- One sheet of the 150 mm stator core of an eight-pole servo motor with twelve tooth coils.
- Inside it turns a rotor 72 mm across, at up to 3,000 rpm, which is 200 Hz in the iron.
- Each tooth of the full core carries 2.2 mWb.
- Coils are wound in place by a needle 2.2 mm across.
- Outside, an aluminium housing bored 122 H7 is shrunk on at 180 °C. It must still grip at about 98 °C and hold 42 N m.
- A moulded insulator sits on each tooth's end, with a 2.9 mm peg at radius 56.
- The stacking mandrel and the shrinking fixture need something to index on.
- 1.5 million sheets a year.

At 1.5 million sheets a progressive die is the plain choice. M400-50A, 0.5 thick, keeps eddy loss tolerable at 200 Hz, and 300 sheets make the stack.

Teeth are 11 wide: 2.2 mWb over 11 x 150 mm is 1.33 T. Once the rim is ground, the yoke is 6.2 deep at its thinnest, midway between teeth. Neighbouring teeth are 120° apart in phase, so the yoke's flux peaks at 1/√3 of a tooth's, 1.27 mWb, and it sees about 1.4 T. The bore of 74 leaves a 1 mm air gap. Slot mouths are 3 wide, so the needle has 0.4 on each side.

The rim is punched at 122.5. A punched edge scatters too much for a shrink fit, so the bonded core is ground to 122.2 js6. That gives 0.147 to 0.212 of interference. Warming to 98 °C costs about 0.1, because aluminium grows more than steel, and some grip remains. A sheet punched at 122.2 would leave nothing to grind; 122.5 gives 0.15 of stock on each side.

Twelve 3 mm holes take the pegs. One notch, 4 wide and 2.1 deep after grinding, lies behind a tooth for the mandrel's key.

CAD program (CadQuery, mm):

```python
"""Stator lamination."""

from math import cos, radians, sin, tan
import cadquery as cq

SHEET_T = 0.5
STATOR_D, STATOR_BORE = 122, 74
SHRINK_FIT = 0.2
GRIND_STOCK = 0.15  # on each side of the punched rim; the bonded core is ground to STATOR_D + SHRINK_FIT
NOTCH_W, NOTCH_DEPTH = 4, 2  # behind one tooth, for the key of the stacking mandrel and of the shrinking fixture
TEETH, TOOTH_W, SHOE_X, YOKE_X, SLOT_MOUTH, SLOT_R = 12, 11, 39, 53, 3, 0.5
HALF_PITCH = 180 / TEETH
PEG_X, PEG_D = 56, 3


def polar(r, angle):
    return r * cos(radians(angle)), r * sin(radians(angle))


def slot_y(x, gap):
    """How far from the tooth's middle a point at x lies if it keeps gap from the middle of the slot."""
    return x * tan(radians(HALF_PITCH)) - gap / cos(radians(HALF_PITCH))


def slot_corners():
    """Corners (x, y, radius) of the slot that follows the tooth on +x."""
    mouth = STATOR_BORE / 2 - 2
    half = [(mouth, slot_y(mouth, SLOT_MOUTH / 2), 0), (SHOE_X, slot_y(SHOE_X, SLOT_MOUTH / 2), 0.3),
            (SHOE_X, TOOTH_W / 2, SLOT_R), (YOKE_X, TOOTH_W / 2, SLOT_R)]
    c, s = polar(1, 2 * HALF_PITCH)
    return [*half, (YOKE_X, slot_y(YOKE_X, 0), SLOT_R), *[(x * c + y * s, x * s - y * c, r) for x, y, r in half[::-1]]]


def stator_slot():
    corners = slot_corners()
    s = cq.Workplane("XY").polyline([c[:2] for c in corners]).close().extrude(SHEET_T)
    for x, y, r in corners:
        if r > 0:
            s = s.edges(cq.selectors.NearestToPointSelector((x, y, SHEET_T / 2))).fillet(r)
    return s


def stator_notch():
    return (
        cq.Workplane("XY")
        .box(2 * NOTCH_DEPTH, NOTCH_W, SHEET_T, centered=(True, True, False))
        .edges("|Z")
        .fillet(0.5)
        .translate((-STATOR_D / 2, 0, 0))
    )


slot, notch = stator_slot(), stator_notch()
p = (
    cq.Workplane("XY")
    .circle((STATOR_D + SHRINK_FIT) / 2 + GRIND_STOCK)
    .circle(STATOR_BORE / 2)
    .polarArray(PEG_X, 0, 360, TEETH)
    .circle(PEG_D / 2)
    .extrude(SHEET_T)
)
for i in range(TEETH):
    p = p.cut(slot.rotate((0, 0, 0), (0, 0, 1), 2 * HALF_PITCH * i))

result = p.cut(notch)
```
